A bedside table needs a left cabinet wall that holds up the top and carries one drawer slide on its inner face.

Measure from the lower front corner of the finished wall, back and up.

- It fills 182 mm between floor and top, and is 482 mm deep including 1 mm edging at front and rear.
- Top joint: two cam connector bolts hang 34 mm down into the wall's mid-thickness, 82 and 382 mm back. Their cams are 15 mm across and 12 mm deep, with the bolt axis 7.5 mm below the face.
- 8 mm dowels enter top and bottom edges by 20 mm, 50 and 414 mm back.
- 3.5 mm screws rise 25 mm into the lower edge, 82 and 382 mm back.
- The back panel's 8 mm dowels enter the inner face by 10 mm, 469.5 mm back, 43 and 139 mm up.
- Slide screws, 3.5 x 12 mm: 37, 101 and 261 mm back, 89 mm up. The front one takes about 175 N downward.
- Load from the top: 500 N.
- Nothing may show on the outer face.
- Yearly need: 2,000, for a dry room.

Crushing is no issue: 500 N over 480 x 15 mm is 0.07 N/mm². The fittings set the thickness. A 12 mm cam bore in 15 mm board leaves 3 mm of unbroken outer face, and the bolt axis at 7.5 mm falls in the middle of the edge. The material is faced MDF, sawn to 480 x 182 mm.

Every face hole opens on the inner side, so the router bores them all in one set-up and the outside stays clean. The edge holes are bored in a jig. Two 8 mm holes run 30 mm down from the top edge and break into the cam bores, so that the bolt heads can enter.

The slide screws get 2.5 mm pilots, 12 mm deep. At the front screw, 175 N on 3.5 x 10.8 mm of board is about 5 N/mm². The lower edge has 27 mm deep pilots, 2 mm deeper than the screws reach, so the board is less likely to split.

The part in OpenSCAD (millimetres):

```openscad
// Left side. Origin: on the lower edge of the inner face, 232 mm behind the finished front corner; x runs forward, z up.

$fn = 96;

SIZE = 500;
HEIGHT = 450;
CLEAR = 216;
BOARD = 15;
BAND = 1;
OVERHANG = 18; // of the top, at the front
STRIP_T = 22;
BACK_INSET = 5;
TOP_T = BOARD + STRIP_T;
CASE_D = SIZE - OVERHANG;
CASE_X = -OVERHANG / 2;
CASE_FRONT = SIZE / 2 - OVERHANG;
FLOOR = CLEAR + BOARD;
CEILING = HEIGHT - TOP_T;
SIDE_H = CEILING - FLOOR;
BACK_X = -SIZE / 2 + BACK_INSET + BOARD / 2;
CAM_D = 15;
CAM_DEEP = 12;
CAM_REACH = 34;
BOLT_HOLE = 8;
BOLT_HOLE_DEEP = CAM_REACH - 4; // from the edge into the cam's bore
DOWEL_D = 8;
DOWEL_L = 30;
DOWEL_IN_FACE = 10;
DOWEL_FACE_DEEP = DOWEL_IN_FACE + 1;
DOWEL_EDGE_DEEP = DOWEL_L - DOWEL_IN_FACE;
SCREW_L = 40;
PILOT = 2.5;
FACE_DEEP = 12;
EDGE_DEEP = SCREW_L - BOARD + 2;
CAM_X = [-150, 150]; // also the screws under the sides
DOWEL_X = [-182, 182];
BACK_DOWEL_Z = [43, 139];
SLIDE_Z = 320;
OUTER_HOLES = [35, 99, 259];
SETBACK = 2; // the first screw stands the standard 37 behind the cabinet's edge
SLIDE_X = CASE_FRONT - SETBACK;

eps = 0.01;

module bore(d, deep) {
    translate([0, 0, -eps])
        cylinder(d = d, h = deep + eps);
}

module face_hole(x, z, d, deep) {
    translate([x, 0, z])
        rotate([90, 0, 0])
            bore(d, deep);
}

module upper_hole(x, d, deep) {
    translate([x, -BOARD / 2, SIDE_H])
        rotate([180, 0, 0])
            bore(d, deep);
}

module lower_hole(x, d, deep) {
    translate([x, -BOARD / 2, 0])
        bore(d, deep);
}

difference() {
    translate([CASE_X - CASE_D / 2 + BAND, -BOARD, 0])
        cube([CASE_D - 2 * BAND, BOARD, SIDE_H]);

    // inner face
    for (x = CAM_X)
        face_hole(x, SIDE_H - CAM_REACH, CAM_D, CAM_DEEP);
    for (z = BACK_DOWEL_Z)
        face_hole(BACK_X, z, DOWEL_D, DOWEL_FACE_DEEP);
    for (x = OUTER_HOLES)
        face_hole(SLIDE_X - x, SLIDE_Z - FLOOR, PILOT, FACE_DEEP);

    // upper edge
    for (x = CAM_X)
        upper_hole(x, BOLT_HOLE, BOLT_HOLE_DEEP);
    for (x = DOWEL_X)
        upper_hole(x, DOWEL_D, DOWEL_EDGE_DEEP);

    // lower edge
    for (x = DOWEL_X)
        lower_hole(x, DOWEL_D, DOWEL_EDGE_DEEP);
    for (x = CAM_X)
        lower_hole(x, PILOT, EDGE_DEEP);
}
```
